- Keeps a piezo mist disc and its seal in a cup at the back of a toy's water tank. Two per toy, 400,000 a year.
- Heights are from the cup's floor, along its axis.
- Cup: ABS, 17.5 mm bore, 20 mm outside, lip at 4.1 mm with a small chamfer. One notch in the lip, 2.4 wide and 0.7 deep, lets the leads out.
- Seal: silicone, 17.4 mm across. Its rim, between radii 7.5 and 8.7 mm, stands 3.35 mm high when free and must be held at 2.8 mm.
- Disc: 16 mm, with a 7.6 mm mesh that sprays outward. Two 0.4 mm leads rise from its face inside the seal's rim.
- Behind the cup, a wall at 5.2 mm with a 10.6 mm outlet.
- Always damp. Fitted by seasonal staff, with no adjustment.

The squeeze on the seal has to come right without anyone judging it, so the part is a ring with a positive stop. Its 19.4 mm flange lands on the cup's lip. The spigot reaches 1.3 mm below that, to 2.8 mm from the floor, and presses the seal's rim by 0.55 mm.

The spigot is 17.59 mm across in a 17.5 mm bore, a light press that holds it during assembly. The flange is 1 mm thick and ends at 5.1 mm, so the wall behind backs it up if the press relaxes.

An 8.6 mm bore clears the 7.6 mm mesh. The leads pass through a 1.8 mm hole centred 6.2 mm from the axis, inside the seal's rim, then along a groove to the cup's notch. They are never pinched under the seal.

ABS matches the cup, stands water, and moulds with the groove in one shot.

The model, in CadQuery:

```python
"""Disc retainer. Its flange stops on the cup's lip, which sets the gasket's squeeze; the wall behind the cup backs it up.
z = 0 is the spigot's inner end, 2.8 mm from the cup's floor; z runs away from that floor."""

import cadquery as cq

TANK_X = (25, 46, 50.1)  # the tank's mouth, the cup's floor and its lip, from a datum 46 mm ahead of that floor
GASKET_T = 2.8
GASKET_BORE = 9
CUP_BORE = 17.5
RETAINER_PRESS = 0.09
RETAINER_FLANGE = (19.4, 1)
LEAD_HOLE = (6.2, 1.8)

r, bore, spigot = (CUP_BORE + RETAINER_PRESS) / 2, GASKET_BORE / 2 - 0.2, TANK_X[2] - TANK_X[1] - GASKET_T
flange, top = RETAINER_FLANGE[0] / 2, spigot + RETAINER_FLANGE[1]
ring = (
    cq.Workplane("XZ")
    .polyline([(bore, 0), (r - 0.3, 0), (r, 0.3), (r, spigot), (flange, spigot), (flange, top), (bore, top)])
    .close()
    .revolve(360, (0, 0, 0), (0, 1, 0))
)

at, d = LEAD_HOLE  # the disc's leads pass inside the gasket's lip and leave by a groove
lead = cq.Workplane("XY", origin=(0, at, -1)).circle(d / 2).extrude(top + 2)
groove = cq.Workplane("XY", origin=(0, at, top)).box(d + 0.2, 4, 2 * (top - 0.9), centered=(True, False, True))

result = ring.cut(lead).cut(groove)
```
